A cast finger housing is open on one side, and this piece shuts it. It also backs the finger's rubber collar there and centres the housing on its bracket. Origin: middle of the joint face's lower edge, x into the housing, z up.

The housing is 24.4 mm wide at the joint face. It offers a rebate 22 mm wide, 21 mm high and 2.8 mm deep, with sides drafted 3°, and M2.5 threads at y ±7.1, z 17 for countersunk M2.5 × 8 screws with 5.6 mm heads. The collar's face stands at x = 3. Its rim reaches x = 1.9 between z 7.2 and 10 and must be carried from below; air at 120 kPa pushes the collar down with 21 N, shared by all four sides. A flange 1.5 mm thick lies on the rim and reaches x = 2.4. Below z = 0 the finger bends against the lower edge.

The bracket must bear on the housing alone, at x = 0. Below z = 7.7 it is a tongue 17.5 mm wide and 5 mm thick, free on both sides. Quantity: 3,000 a year.

Groove, countersinks, lugs and a shallow recess on one small plate suit die casting. In A380 at 3,000 a year all of them come out of the mould, with no machining.

The plate is 21.6 × 20.8 mm and fills the rebate's 2.8 mm depth, with 0.2 mm of play at the sides and top. A groove 1.1 mm deep runs across its inner side up to z = 11.9. The groove's lower edge is the ledge that carries the collar's rim, and its height leaves 0.4 mm over the flange.

The outer face is set back by 0.2 mm, so the bracket touches only the housing and stays clear of the screw heads. Behind the groove 1.5 mm of metal remains.

Two lugs, 7.4 mm high, reach 4.7 mm along the tongue. They stand 17.9 mm apart, which gives 0.2 mm of play a side, and their edges have a small lead-in. The lower inner edge is rounded R1.5, because the rubber bends over it at every grip.

The part in CadQuery (millimetres):

```python
"""Closing piece."""

from math import radians, tan
import cadquery as cq

TONGUE_W = 17.5
HOUSING_W = 24.4
OUTER_DRAFT = 1.5
INNER_DRAFT = 2
LEDGE = 1.1  # carries the finger's rim, in both side walls and in the closing piece
LEDGE_Z = 7.2
LEAD_IN = 0.3
CLOSING_SCREW_Y = 7.1
CLOSING_SCREW_Z = 17
CLOSING_T = 2.8
CLOSING_W = 21.6
CLOSING_H = 20.8
CLOSING_R = 1.5
CLOSING_PLAY = 0.2  # each side, in the housing's rebate and on the bracket's tongue
CLOSING_RECESS = 0.2  # the bracket bears on the housing, clear of this face and its screws
CLOSING_DRAFT = 3
CLOSING_HOLE_D = 2.9
CLOSING_CSK_D = 5.8  # ISO 10642 M2.5
CLOSING_FOOT_R = 1.5  # where the finger leaves
LUG_L = 4.7
LUG_H = 7.4
LUG_R = 1.5
ROOT_TOP = 10
SUPPORT_WALL = 1.5
SUPPORT_PLAY = 0.2
CLOSING_HOLES = [(side * CLOSING_SCREW_Y, CLOSING_SCREW_Z) for side in (-1, 1)]
RIM_X = CLOSING_T - LEDGE


def slope(degrees):
    return tan(radians(degrees))


def facing_in(x):
    """A workplane at x whose normal points to -x, out of the housing; its own x is the piece's -y."""
    return cq.Workplane(cq.Plane(origin=(x, 0, 0), xDir=(0, -1, 0), normal=(-1, 0, 0)))


def closing_blank():
    """The closing piece without its recess and holes."""
    lug_y = TONGUE_W / 2 + CLOSING_PLAY
    lug = (
        facing_in(0)
        .moveTo(lug_y, 0)
        .rect(HOUSING_W / 2 - lug_y, LUG_H, centered=False)
        .extrude(LUG_L, taper=OUTER_DRAFT)
    )
    lug = lug.faces("<X").edges("<Z or >Z").fillet(LUG_R)
    lug = lug.faces("<X").edges(">Y").fillet(LEAD_IN)

    closing = (
        cq.Workplane("YZ")
        .moveTo(-CLOSING_W / 2, 0)
        .lineTo(CLOSING_W / 2, 0)
        .lineTo(CLOSING_W / 2, CLOSING_H - CLOSING_R)
        .tangentArcPoint((-CLOSING_R, CLOSING_R))
        .lineTo(-CLOSING_W / 2 + CLOSING_R, CLOSING_H)
        .tangentArcPoint((-CLOSING_R, -CLOSING_R))
        .close()
        .extrude(CLOSING_T, taper=CLOSING_DRAFT)
    )
    closing = closing.faces(">X").edges("<Z").fillet(CLOSING_FOOT_R)

    # groove for the finger's rim and the root support's flange
    flare = LEDGE * slope(CLOSING_DRAFT)
    low, high = LEDGE_Z + RIM_X * slope(INNER_DRAFT), ROOT_TOP + SUPPORT_WALL + 2 * SUPPORT_PLAY
    groove = (
        cq.Workplane("XZ")
        .polyline([(RIM_X, low), (CLOSING_T, low - flare), (CLOSING_T, high + flare), (RIM_X, high)])
        .close()
        .extrude(CLOSING_W, both=True)
    )
    return closing.cut(groove).union(lug).union(lug.mirror("XZ"))


# all but the lugs' feet
recess_low = cq.Workplane().box(
    CLOSING_RECESS, TONGUE_W + 2 * CLOSING_PLAY, LUG_H, centered=(False, True, False)
)
recess_high = cq.Workplane(origin=(0, 0, LUG_H)).box(
    CLOSING_RECESS, CLOSING_W, CLOSING_H - LUG_H, centered=(False, True, False)
)

result = (
    closing_blank()
    .cut(recess_low.union(recess_high))
    .copyWorkplane(facing_in(CLOSING_RECESS))
    .pushPoints(CLOSING_HOLES)
    .cskHole(CLOSING_HOLE_D, CLOSING_CSK_D, 90, depth=CLOSING_T)
)
```
